The thumb of a prosthetic hand hinges on a length of bicycle chain. Its first link is clamped between a fixed mount and the piece wanted here. Datum: the hinge pin, x along the thumb, y across, z to its back.

- The clamped link runs from x = −12.7 to 0. Its outer plates are 7.5 wide overall, 8.4 high, 5.6 at the waist and 1 thick. Its pins are 3.6 across and 8.8 long.
- The mount lies below z = 0. One M3 screw at x = −7.2 reaches a nut in it.
- The thumb bends from 0 to 52°. This piece must stop it at 0°, against a thumb block up to 20 wide that begins at the pin.
- A 50 N push on the thumb's tip, 71 mm away, must not break the stop.
- A 6 mm return spring lies at z = 8.3, its eye round the screw.
- Sensor leads come in along the pin from the −y side and turn into the thumb at y = −6.
- Thirty a year, no moulds.

Clamping comes first. The underside is an imprint of the upper half of the link and stands 0.4 mm off the mount, so the screw closes on the chain before the plastics meet. A tongue between the plates gives the rear pin something to pull on.

The stop is a cheek on one side only, outside y = −4.75, which leaves the chain free to swing. It runs on to the pin and butts the thumb block between 2.5 and 9 mm above it. The push makes 50 × 71 = 3,550 N mm, so about 630 N on some 25 mm², or 25 MPa. PA12 bears that. A round notch of 2.5 mm radius at the pin passes the leads.

The cap rises to z = 13, which covers the spring's eye. A 6.4 mm tunnel, only 0.9 mm long, takes the end of the coil; from x = −3 on, the spring lies bare over the joint. A slot lets its eye go round the screw, whose head sits in a spot face at z = 12.6. Powder printing makes these inner shapes directly.

The part in build123d (millimetres):

```python
"""Thumb cap."""

import math
from functools import cache
from build123d import *

PITCH, LOBE, WAIST, LEAF = 12.7, 4.2, 2.8, 1.0
PIN_D = 3.6
PIN_LONG = 8.8
LINK_WIDE = {"inner": 5.3, "outer": 7.5}
BED_PLAY = 0.25
SWING_PLAY = 0.5
BED_LEAD, CLAMP_GAP = (0.8, 1.8), 0.4
COIL_Z = 8.3
TUNNEL_D = 6.4
EYE_SLOT = 2.0
EYE_REACH = 3.6
M3_CLEAR = 3.4
THUMB_STOPS = ((0, 52), (-12, 16))
ROOT_SCREW = -7.2
SEAM = 0.6
CHEEK_Y, CHEEK_HIGH, CHEEK_NOTCH = -4.75, 9, 2.5
HEAD_Z, SPOT_D = 12.6, 6.6
THUMB_CAP_ROWS = [(-14, 14, 13, 0, 8), (-9, 17, 13, 0, 9), (-3, 19, 13, 0, 10)]
LOW = (Align.CENTER, Align.CENTER, Align.MIN)


def polar(r, angle):
    return Vector(r * math.cos(math.radians(angle)), r * math.sin(math.radians(angle)))


def smooth(rows, x):
    """The row at x, on curves that pass through the rows and never overshoot them."""
    k = max(0, min(len(rows) - 2, sum(r[0] <= x for r in rows) - 1))
    rates = [[(v - u) / (b[0] - a[0]) for u, v in zip(a, b)] for a, b in zip(rows, rows[1:])]
    slopes = [rates[0], *([2 * p * q / (p + q) if p * q > 0 else 0 for p, q in zip(a, b)] for a, b in zip(rates, rates[1:])), rates[-1]]
    h = rows[k + 1][0] - rows[k][0]
    t = (x - rows[k][0]) / h
    return [(1 + 2 * t) * (1 - t) ** 2 * a + t * (1 - t) ** 2 * h * p + t * t * (3 - 2 * t) * b + t * t * (t - 1) * h * q
            for a, b, p, q in zip(rows[k], rows[k + 1], slopes[k], slopes[k + 1])]


@cache
def link_outline(grow=0.0):
    hollow = (PITCH ** 2 / 4 + WAIST ** 2 - LOBE ** 2) / (2 * (LOBE - WAIST))
    touch = Vector(PITCH / 2, WAIST + hollow).normalized() * (LOBE + grow)
    with BuildSketch() as outline:
        with BuildLine():
            ThreePointArc((touch.X, -touch.Y), (-LOBE - grow, 0), touch)
            ThreePointArc(touch, (PITCH / 2, WAIST + grow), (PITCH - touch.X, touch.Y))
            ThreePointArc((PITCH - touch.X, touch.Y), (PITCH + LOBE + grow, 0), (PITCH - touch.X, -touch.Y))
            ThreePointArc((PITCH - touch.X, -touch.Y), (PITCH / 2, -WAIST - grow), (touch.X, -touch.Y))
        make_face()
    return outline.sketch


@cache
def link_bed(kind):
    """A link's imprint, which bears on its plates' edges and flanks, with a lead-in at the seam."""
    half, (mouth, grip) = LINK_WIDE[kind] / 2, BED_LEAD
    side = [(half, -grip), (half + BED_PLAY, -mouth), (half + BED_PLAY, mouth), (half, grip)]
    with BuildPart() as bed:
        with BuildSketch(Plane.YZ):
            Polygon(*side, *((-y, -z) for y, z in side), align=None)
        extrude(amount=2 * PITCH, both=True)
        extrude(Plane.XZ * link_outline(BED_PLAY), PITCH, both=True, mode=Mode.INTERSECT)
        extrude(Plane.XZ * link_outline(), half, both=True)
        if kind == "outer":
            with Locations(Rot(X=90), Pos(PITCH, 0, 0) * Rot(X=90)):
                Cylinder(PIN_D / 2 + BED_PLAY, PIN_LONG + 2 * BED_PLAY)
    return bed.part


@cache
def root_bed(kind):
    """A root link's bed. Between outer plates it leaves a tongue, on which the rear pin pulls."""
    with BuildPart() as bed:
        add(Pos(-PITCH, 0, 0) * link_bed(kind))
        if kind == "outer":
            with Locations((-LOBE - SWING_PLAY, 0, 0)):
                Box(PITCH - LOBE - SWING_PLAY, LINK_WIDE[kind] - 2 * (LEAF + BED_PLAY), 3 * LOBE, align=(Align.MAX, Align.CENTER, Align.CENTER), mode=Mode.SUBTRACT)
            with Locations(Pos(-PITCH, 0, 0) * Rot(X=90)):
                Cylinder(PIN_D / 2 + BED_PLAY / 2, PIN_LONG)
    return bed.part


@cache
def swing_room(x, toward, most, least=-6):
    """The room that the next link, which lies toward +1 or -1 of the pin at x, sweeps from least to most degrees."""
    r, turns = LOBE + SWING_PLAY, [least, (least + most) / 2, most]
    rim = [polar(r, 90 - least), polar(r, 90 - least) + polar(30, -least), *(polar(34, -t) for t in turns), polar(r, -90 - most) + polar(30, -most), polar(r, -90 - most)]
    flip = lambda p: (x + toward * p.X, p.Y)
    with BuildPart() as room:
        with BuildSketch(Plane.XZ):
            with BuildLine():
                Polyline(*map(flip, rim))
                ThreePointArc(flip(rim[-1]), flip(polar(r, 180 - turns[1])), flip(rim[0]))
            make_face()
        extrude(amount=-CHEEK_Y, both=True)
    return room.part


@cache
def stop_gap(x, toward, least, most):
    """What is cut from a piece that lies toward +1 or -1 of the pin at x, so that its faces meet the next one's at least and at most degrees."""
    corners = [Vector(), polar(22, 90 + least / 2), Vector(-22, 22), Vector(-22, -22), polar(22, most / 2 - 90)]
    with BuildPart() as gap:
        with BuildSketch(Plane.XZ):
            Polygon(*((x + toward * p.X, p.Y) for p in corners[::toward]), align=None)
        extrude(amount=20, both=True)
        with Locations(Pos(x, 0, 0) * Rot(X=90)):
            Cylinder(CHEEK_NOTCH, 20, align=LOW)
    return gap.part


@cache
def cheek_room():
    with BuildPart() as room:
        with Locations((0, CHEEK_Y, 0)):
            Box(120, 20, 2 * CHEEK_HIGH, align=(Align.CENTER, Align.MAX, Align.CENTER))
    return room.part


def block_section(x, wide, high, crown):
    """Half a block's outline; the edge at the seam is broken."""
    seam, foot, top = Vector(x, wide / 2 - SEAM, 0), Vector(x, wide / 2, math.copysign(SEAM, high)), Vector(x, crown / 2, high)
    belly = Vector(x, crown / 2 + (wide - crown) / 2 * 0.74, (high + foot.Z) * 0.54)
    over = lambda p: Vector(p.X, -p.Y, p.Z)
    return Wire([Edge.make_line(seam, foot), Edge.make_three_point_arc(foot, belly, top), Edge.make_line(top, over(top)),
                 Edge.make_three_point_arc(over(top), over(belly), over(foot)), Edge.make_line(over(foot), over(seam)), Edge.make_line(over(seam), seam)])


def block_body(rows, side):
    first, last = rows[0][0], rows[-1][0]
    even = [smooth(rows, first + (last - first) * math.sin(k * math.pi / 24)) for k in range(11)] + [rows[-1]]
    return Solid.make_loft([block_section(x, wide, back if side > 0 else -pad, crown) for x, wide, back, pad, crown in even])


def cheek(row, side, pin):
    """The -Y side of a block's end, run on past the pin."""
    x, wide, back, pad, crown = row
    with BuildPart() as lug:
        extrude(Face(block_section(x, wide, back if side > 0 else -pad, crown)), abs(pin - x) + 1, dir=(math.copysign(1, pin - x), 0, 0))
        add(cheek_room(), mode=Mode.INTERSECT)
    return lug.part


@cache
def spring_tunnel(screw, toward):
    """A spring's tunnel, from the slot in which its eye goes round the screw."""
    with BuildPart() as tunnel:
        with Locations(Pos(screw + toward * (EYE_REACH - 0.3), 0, COIL_Z) * Rot(Y=90 * toward)):
            Cylinder(TUNNEL_D / 2, 30, align=LOW)
        with Locations((screw + toward * 0.6, 0, COIL_Z)):
            Box(6.4, TUNNEL_D - 0.4, EYE_SLOT)
    return tunnel.part


with BuildPart() as cap:
    add(block_body(THUMB_CAP_ROWS, 1))
    add(cheek(THUMB_CAP_ROWS[-1], 1, 0))
    split(bisect_by=Plane.XY.offset(CLAMP_GAP))
    add(stop_gap(0, -1, *THUMB_STOPS[0]), mode=Mode.SUBTRACT)
    add(root_bed("outer"), mode=Mode.SUBTRACT)
    add(swing_room(0, 1, THUMB_STOPS[0][1]), mode=Mode.SUBTRACT)
    add(spring_tunnel(ROOT_SCREW, 1), mode=Mode.SUBTRACT)
    with Locations((ROOT_SCREW, 0, HEAD_Z)):
        Cylinder(SPOT_D / 2, 2, align=LOW, mode=Mode.SUBTRACT)
        Hole(M3_CLEAR / 2)

result = cap.part
```
